This right-hand piece hangs a drive wheel and a castor arm on a robot's fixed 15 mm cross shaft, and rocks on it, 5 degrees down and 7 up.

Datum: the shaft's axis, at the middle of the wheel axle's flats. The axle, 15 mm thick and 13 across its horizontal flats, lies 58 mm behind at the same height. The flats are 28.2 mm long; the motor starts 15.5 outboard. A clamping cap below has four 5.5 mm holes, 14 across by 29 along.

The castor arm lies 44 above, with 9 mm holes 3 ahead and 29 behind, and 4 mm dowels 9 and 40 behind. The shaft's block ends 37.6 inboard. Use flanged bushes 15 x 21 x 15, flange 3.

The tyre pushes up 207 N, 45.5 outboard; the castor 99 N, 54 outboard. Motor torque peaks at 10 N m. Dusty floors; 300 a year.

Bores, clamp and arm seat must stay true to each other, so I mill the carrier from one block of 6061-T6. The body is 28 wide and fits between the shoulders of the axle's flats.

Both loads act outboard, about 48 mm from the middle, and twist the carrier on its shaft. A 30 mm boss runs 20 mm further inboard and sets the bushes' centres 39 mm apart. The outer bush then takes about 610 N; without the boss the centres would be 19 mm apart and it would take 930 N. The seats are 21 H7, with 5.5 mm of wall round them in the body.

The axle lies in a channel from below, 15.1 wide and 12.5 deep. Its 13 mm flats stand 0.5 proud, so the cap presses on the axle and not on the carrier. M5 threads beside the channel hold the cap. The top is a flat seat with two M8 threads and two dowel holes for the arm.

The part in CadQuery (millimetres):

```python
"""Right axle carrier, drawn in its place in the robot: x = 0 is the robot's middle, the front is toward -y and the floor is z = 0.
The brief's datum lies at (-79, -64, 70). The left carrier is drawn first and then mirrored."""

import cadquery as cq

LEAD_IN = 0.5
DOWEL = (4, 12)
DOWEL_DEPTH = 8
WHEEL_D = 140
AXLE_Y = -6
Z_AXLE = WHEEL_D / 2  # the drive wheel stands on the floor, z = 0
AXLE_D = 15
AXLE_FLATS = 13
PIVOT_Y = AXLE_Y - 58
CARRIER_X, CARRIER_W, CARRIER_R, CARRIER_COVE, Z_CARRIER, Z_ROCKER = 79, 28, 3, 10, 64, 114
CARRIER_NOSE, CARRIER_TAIL, CARRIER_SEAT, CARRIER_BOSS = 16, (25, 22), (-76, -18), (30, 20)
X_CARRIER_IN, X_CARRIER_OUT = CARRIER_X - CARRIER_W / 2, CARRIER_X + CARRIER_W / 2
X_BOSS = X_CARRIER_IN - CARRIER_BOSS[1]
CHANNEL_W, CHANNEL_DEPTH = AXLE_D + 0.1, Z_AXLE + AXLE_FLATS / 2 - Z_CARRIER
CAP_SCREWS = (14, 29)
CAP_HOLE_DEPTH = 16
BUSH_D = 21
ROCKER_SCREW_Y, ROCKER_DOWEL_Y, ROCKER_HOLE_DEPTH = (-67, -35), (-55, -24), 20


def mirrored(points):
    """A line that is symmetric about x = 0, from its half on the +x side."""
    return [(-x, y) for x, y in reversed(points)] + list(points)


def carrier_body():
    """The axle carrier's outline from the side, in y and z, extruded to its width."""
    nose, low, tail = PIVOT_Y - CARRIER_NOSE, Z_AXLE - CARRIER_NOSE, AXLE_Y + CARRIER_TAIL[0]
    cove = (PIVOT_Y + CARRIER_NOSE + Z_CARRIER - low, Z_CARRIER)
    corners = [(tail, Z_CARRIER), (tail, Z_AXLE + CARRIER_TAIL[1]), (CARRIER_SEAT[1], Z_ROCKER), (CARRIER_SEAT[0], Z_ROCKER),
               (nose, Z_AXLE + CARRIER_NOSE), (nose, low), (PIVOT_Y + CARRIER_NOSE, low)]
    cove_middle = cq.Vector(CARRIER_X, *cove)
    return (
        cq.Workplane("YZ", origin=(X_CARRIER_IN, 0, 0))
        .polyline([cove, *corners]).close()
        .extrude(CARRIER_W)
        .edges("|X").filter(lambda e: (e.Center() - cove_middle).Length > 1)
        .fillet(CARRIER_R)
        .edges(cq.selectors.NearestToPointSelector(cove_middle.toTuple()))
        .fillet(CARRIER_COVE)
    )


def make_left_axle_carrier():
    boss = (  # spreads the bushes
        cq.Workplane("YZ", origin=(X_BOSS, PIVOT_Y, Z_AXLE))
        .circle(CARRIER_BOSS[0] / 2)
        .extrude(CARRIER_BOSS[1])
    )
    bore = cq.Workplane("YZ", origin=(0, PIVOT_Y, Z_AXLE)).circle(BUSH_D / 2).extrude(X_CARRIER_OUT + 1)  # H7
    carrier = carrier_body().union(boss).cut(bore)
    carrier = carrier.faces("<X or >X").edges().chamfer(LEAD_IN)

    channel = (  # the axle's flats stand 0.5 proud of this channel, so that the cap squeezes them
        cq.Workplane("YZ", origin=(0, AXLE_Y, Z_CARRIER))
        .polyline(mirrored([(CHANNEL_W / 2 + LEAD_IN, 0), (CHANNEL_W / 2, LEAD_IN), (CHANNEL_W / 2, CHANNEL_DEPTH)])).close()
        .extrude(X_CARRIER_OUT)
    )
    cap_holes = (
        cq.Workplane("XY", origin=(CARRIER_X, AXLE_Y, Z_CARRIER))
        .rarray(*CAP_SCREWS, 2, 2)
        .circle(5 / 2)  # M5
        .extrude(CAP_HOLE_DEPTH)
    )
    seat = cq.Workplane("XY", origin=(CARRIER_X, 0, Z_ROCKER))
    rocker_screws = seat.pushPoints([(0, y) for y in ROCKER_SCREW_Y]).circle(8 / 2).extrude(-ROCKER_HOLE_DEPTH)  # M8
    rocker_dowels = seat.pushPoints([(0, y) for y in ROCKER_DOWEL_Y]).circle(DOWEL[0] / 2).extrude(-(DOWEL_DEPTH + 1))  # H7
    return carrier.cut(channel).cut(cap_holes).cut(rocker_screws).cut(rocker_dowels)


part = make_left_axle_carrier()

result = part.mirror("YZ")
```
